- Closes the back of a fibre-optic plug and anchors its cable. x runs back from the plug's tip, mm.
- Housing: bore 7.2 × 3.3 at x = 5.6, widening 0.5° a side to its end at 23.8. Side windows 3.3 high, from x = 11.0 to a rear face at 12.3, raked 10°; small springs lie outside |y| = 4.15.
- Oval spring, 4.9 × 3.2 outside, 3.8 × 2.1 inside, needs a seat at x = 19.2.
- A spacer 6.2 × 3.0, rear face at x = 10, must be stopped after 1.2.
- Cable: a 3.0 jacket must slip through the middle. Its yarn is clamped by a soft ring, bore 5.4, from x = 28.8 to 33.
- A rubber boot butts at x = 27.3 and needs something to hook behind.
- Loads: 60 N rearward; 20 N up or down at x = 38. Envelope 12.4 × 7.7.
- 150,000 a year.

Pull and side load want different features, so I separate them. Two snap arms take the pull. They are 3.0 mm high and 0.95 thick at the root, with hooks out to y = 4.1 that lap the housing by 0.44 mm: 60 / (2 × 3.0 × 0.44) = 23 MPa. Their inside is scooped at 4°, so they bend in without touching the spring. Their tips, at x = 11.2, stop the spacer.

Side load goes into a spigot with 0.03 mm of play a side. It is split into two cheeks, which also seat the spring. At the housing's mouth 20 N × 14.2 mm gives about 27 MPa.

The 10 × 7.2 head narrows in a cone to 8.0. Behind it the post is 5.1 across, with a waist of 4.8 for the ring to close into. A 6.05 collar stops the ring and gives the boot its hook. The bore, 3.2, passes the jacket. I mould it in PBT with 30% glass on two cores that meet at the head's front face.

The part in CadQuery (millimetres):

```python
"""Rear body."""

import cadquery as cq
import math

DRAFT = 0.5
PLAY = 0.2
CORNER = 0.3
BODY_H = 5.6
HOUSING_L = 23.8
BORE_X = 5.6
BORE_W = 7.2
BORE_H = 3.3
SLEEVE_H = 7.6
CROWN = 0.35
SPACER_END = 10.0
SEAT_X, FLOAT, SPIGOT_PLAY, SPIGOT_GAP = 19.2, 1.2, 0.06, 2.4
MAIN_W = 4.9
MAIN_H = 3.2
MAIN_WIRE = 0.55
ARM_T, ARM_H, SCOOP_ANGLE = 0.95, 3.0, 4
LATCH_X, LATCH_H, LATCH_RAKE = 12.3, 0.5, 10
HEAD_W, HEAD_H, HEAD_END, HEAD_D, HEAD_CONE, SEAM_W = 10.0, 7.2, 27.3, 8.0, 2.2, 0.15
ARM_X, ARM_IN, HEAD_X = SPACER_END + FLOAT, BORE_W / 2 - ARM_T, HOUSING_L + SEAM_W
COIL_W = MAIN_W - 2 * MAIN_WIRE
POST_D, POST_END, POST_BORE, WAIST_D, COLLAR_X = 5.1, 33.0, 3.2, 4.8, 28.2
RING_X = 28.8
RING_D = 6.3
RING_OPEN = (5.4, 3.3)  # its bores before crimping, which pass post with yarn and jacket
POST = [(RING_X, POST_D), (29.6, POST_D), (29.9, WAIST_D), (31.5, WAIST_D), (31.8, POST_D), (POST_END, POST_D)]


def across(x):
    return cq.Workplane("YZ", origin=(x, 0, 0))


def barrel(x, w, h, corner):
    """A section at x with flat top and bottom, out to the corners, and crowned sides."""
    return (
        across(x)
        .moveTo(-corner, -h / 2)
        .lineTo(corner, -h / 2)
        .threePointArc((w / 2, 0), (corner, h / 2))
        .lineTo(-corner, h / 2)
        .threePointArc((-w / 2, 0), (-corner, -h / 2))
        .close()
    )


def turned(points):
    """A round solid from (x, radius) points."""
    return cq.Workplane("XY").polyline(points).close().revolve(360, (0, 0, 0), (1, 0, 0))


def spigot(x):
    """The rear body's section at x: a close fit in the housing's drafted bore."""
    grown = 2 * (x - BORE_X) * math.tan(math.radians(DRAFT)) - SPIGOT_PLAY
    return cq.Sketch().rect(BORE_W + grown, BORE_H + grown).vertices().fillet(CORNER)


def on_latch(y):
    """A point on the raked face where hook and window meet: a pull draws the hook deeper in."""
    return LATCH_X + (y - BORE_W / 2) * math.tan(math.radians(LATCH_RAKE)), y


def rear_bore():
    """It passes the jacket, funnels out to the coil's inner width, and scoops the arms so that they bend clear of the spring."""
    w, h = MAIN_W + PLAY, MAIN_H + PLAY
    grown = 2 * (SEAT_X - ARM_X) * math.tan(math.radians(SCOOP_ANGLE))
    scoop = (
        across(ARM_X)
        .slot2D(w + grown, h + grown)
        .workplane(offset=SEAT_X - ARM_X)
        .slot2D(w, h)
        .loft(ruled=True)
    )
    coil_h = POST_BORE + PLAY / 2
    funnel = (
        barrel(SEAT_X, COIL_W, coil_h, (COIL_W - coil_h) / 2)
        .workplane(offset=HEAD_X - SEAT_X)
        .circle(POST_BORE / 2)
        .loft()
    )
    passage = across(HEAD_X).circle(POST_BORE / 2).extrude(POST_END - HEAD_X, taper=-DRAFT)
    return scoop.union(funnel).union(passage)


def ring_outside(bore):
    """The ring's outside where it has that bore: its section keeps one area."""
    return math.sqrt(RING_D ** 2 - RING_OPEN[0] ** 2 + bore ** 2)


outer, collar = BORE_W / 2, ring_outside(POST_D)

body = (
    barrel(HEAD_X, HEAD_W, HEAD_H, HEAD_W / 2 - CROWN * (HEAD_H / SLEEVE_H) ** 2)
    .extrude(HEAD_END - HEAD_X)
    .edges("|X")
    .fillet(CORNER)
)

# the head narrows in a cone toward the boot
body = body.cut(turned([
    (HEAD_END, HEAD_D / 2),
    (HEAD_END, HEAD_D / 2 + HEAD_CONE),
    (HEAD_END - HEAD_CONE, HEAD_D / 2 + HEAD_CONE),
]))

# its two cheeks take side loads and seat the spring
cheeks = across(SEAT_X).placeSketch(spigot(SEAT_X)).extrude(HEAD_X - SEAT_X, taper=-DRAFT)
gap = across(SEAT_X).rect(SPIGOT_GAP, BODY_H).extrude(HEAD_X - SEAT_X)
body = body.union(cheeks).cut(gap)

# snap arms, whose tips stop the spacer
arms = (
    cq.Workplane("XY")
    .polyline([
        (ARM_X, ARM_IN), (SEAT_X - 2 * CORNER, ARM_IN), (SEAT_X, ARM_IN - CORNER), (SEAT_X, outer), on_latch(outer),
        on_latch(outer + LATCH_H), (LATCH_X - PLAY / 2, outer + LATCH_H), (ARM_X, outer - PLAY / 2),
    ])
    .close()
    .extrude(ARM_H / 2, both=True)
    .mirror("XZ", union=True)
)
body = body.union(arms)

# crimp post
outline = [(HEAD_END, POST_D), (COLLAR_X, POST_D), (COLLAR_X, collar), (RING_X, collar), *POST]
post = turned([(HEAD_END, 0), *[(x, d / 2) for x, d in outline], (POST_END, 0)])
body = body.union(post)

result = body.cut(rear_bore())
```
